- Holds one lamp beside the camera of an underwater vehicle. There is a lamp on each side, and one design should serve both.
- Datum: rear face of the camera's mounting plate, on the lens axis; x outboard, y aft.
- Plate: two M3 threads at x 30, 7 mm above and below the axis. Its edge is at x 43.
- Lamp: flat back of 60 x 40 mm, centred at x 71.2, y 15.1, turned 24° outboard. Its M2.5 screws enter from behind at ±24.5, ±15 from its centre.
- The lamp's cable fitting, 11 mm across flats, stands out of its back 14 mm inboard of centre.
- The lamp weighs 0.11 kg. Water presses on it from all sides, so only weight and handling shocks reach this part.
- Fresh and sea water; 2,000 a year.

With no pressure load to carry, this can be a light strip: 2 mm 5052-H32, 24 mm wide, with one 24° bend that sets the lamp's angle. Beyond the bend it widens to 57 x 38 mm to reach all four lamp screws. The same screws then hold the lamp together and fix it here.

A 17 mm hole clears the cable fitting and leaves room for a thin socket.

The lamp's centre of mass is about 9 mm ahead of its back, and so 45 mm outboard of the M3 screws. Each g of shock therefore adds 1.1 × 45 / 11.5 = 4.3 MPa at the section through their holes, and the sheet, with a yield strength of at least 160 MPa, yields only beyond about 37 g.

The outline is symmetrical about its long axis, so the bracket turned half round fits the other side. It is laser-cut with all its holes, bent on a 2 mm inside radius, tumbled and hard anodised.

The part in FreeCAD (millimetres):

```python
"""Lamp bracket. Here x is outboard, y up and z forward; the face z = 2 lies on the rear face of the camera's plate."""

import math
import FreeCAD as App
import Part
from FreeCAD import Vector

SIDES = (1, -1)
UP = Vector(0, 0, 1)
CLEAR = {2: 2.4, 2.2: 2.5, 2.5: 2.9, 2.9: 3.3, 3: 3.4, 4: 4.5}  # ISO 273 medium
NOSE_R = 200
CASE_Y = 12
CASE_T = 13
BRACKET_SCREWS = [(s * 30, k * 7) for s in SIDES for k in SIDES]
LAMP_TOE = 24
LAMP_SUNK = 11
LAMP_BODY = (60, 40, 11)
LAMP_T = 14
LAMP_SCREWS = [(s * 24.5, k * 15) for s in SIDES for k in SIDES]
LAMP_ENTRY_X = -14
BRACKET_T = 2
BEND_R = BRACKET_T


def upright_edges(plate):
    return [e for e in plate.Edges if e.BoundBox.ZLength > BRACKET_T / 2]


def rounded(w, h, r, at=(0, 0)):
    plate = Part.makeBox(w, h, BRACKET_T, Vector(at[0] - w / 2, at[1] - h / 2, 0))
    return plate.makeFillet(r, upright_edges(plate))


def flap_plane(start, angle):
    """The underside of a flap after its bend."""
    turn = App.Placement(Vector(start, 0, -BEND_R), App.Rotation(Vector(0, 1, 0), angle))
    return turn * App.Placement(Vector(0, 0, BEND_R), App.Rotation())


def pierced(plate, holes):
    return plate.cut([Part.makeCylinder(d / 2, BRACKET_T + 2, Vector(x, y, -1), UP) for x, y, d in holes])


def tongue(x, length, width, r):
    plate = Part.makeBox(length, width, BRACKET_T, Vector(x, -width / 2, 0))
    return plate.makeFillet(r, [e for e in upright_edges(plate) if abs(e.CenterOfMass.x - x) < 0.01])


def lamp_bracket():
    toe = math.radians(LAMP_TOE)
    reach = NOSE_R - LAMP_SUNK - LAMP_T
    lamp = Vector(reach * math.sin(toe), 0, CASE_Y + CASE_T + BRACKET_T - NOSE_R + reach * math.cos(toe))
    corner = lamp.x - (BRACKET_T - lamp.z) / math.tan(toe)
    start = corner - 2 * BRACKET_T * math.tan(toe / 2)
    base = pierced(tongue(25, start - 25, 24, 3), [(x, y, CLEAR[3]) for x, y in BRACKET_SCREWS[:2]])

    edge = Part.Face(Part.makePolygon([
        Vector(start, -12, 0),
        Vector(start, 12, 0),
        Vector(start, 12, BRACKET_T),
        Vector(start, -12, BRACKET_T),
        Vector(start, -12, 0),
    ]))
    bend = edge.revolve(Vector(start, 0, -BEND_R), Vector(0, 1, 0), LAMP_TOE)

    plane = flap_plane(start, LAMP_TOE)
    middle = plane.inverse().multVec(lamp).x
    wing = Part.makeBox(10, 24, BRACKET_T, Vector(0, -12, 0))
    wing = wing.fuse(rounded(LAMP_BODY[0] - 3, LAMP_BODY[1] - 2, 5, at=(middle, 0))).removeSplitter()
    holes = [(middle + LAMP_ENTRY_X, 0, 17), (middle + 12, 0, 17)]
    holes += [(middle + x, y, CLEAR[2.5]) for x, y in LAMP_SCREWS]
    leaf = pierced(wing, holes).transformed(plane.toMatrix())

    return base.multiFuse([bend, leaf]).removeSplitter()


result = lamp_bracket()
Part.show(result)
```
